On two 12 mm shafts of a sander, an M5 end screw clamps a hub against the inner ring of a 6001 ball bearing, and a 9 mm gap between hub and ring must be bridged. The inner ring's face is 17 mm across, with the bearing's seal just outside it, and at one of the two places a fixed bore of 18 mm surrounds the gap. The screw pulls with about 5 kN, and the shafts turn at up to 10,000 rpm. With two in each tool, 400 are needed a year.

The part passes 5 kN in pure compression and must not touch anything that stands still. A plain sleeve does that, turned and bored from C45 bar, parted off and faced to 9 mm.

The outside is 17 mm, the same as the inner ring's face. It covers that face up to its chamfers, stays off the seal and leaves 0.5 mm all round in the 18 mm bore. The 12.1 mm bore slides over the shaft by hand.

With its edges chamfered, the end face still has about 76 mm², so the clamp force gives 5,000/76 = 66 MPa, which C45 carries easily. The bore's 0.5 mm chamfers lead it onto the shaft from either end, so it cannot be fitted the wrong way round.

The model, in CadQuery:

```python
"""Short spacer."""

import cadquery as cq

LEAD = 0.5  # lead-in chamfer
BEARING_BORE = 12
INNER_RING_D = 17
SHORT_SPACER = 9

SPACER_BORE = BEARING_BORE + 0.1

sleeve = (
    cq.Workplane("XY")
    .circle(INNER_RING_D / 2)
    .circle(SPACER_BORE / 2)
    .extrude(SHORT_SPACER)
    .edges(cq.selectors.RadiusNthSelector(0))
    .chamfer(LEAD)
    .edges(cq.selectors.RadiusNthSelector(-1))
    .chamfer(0.3)
)

result = sleeve
```
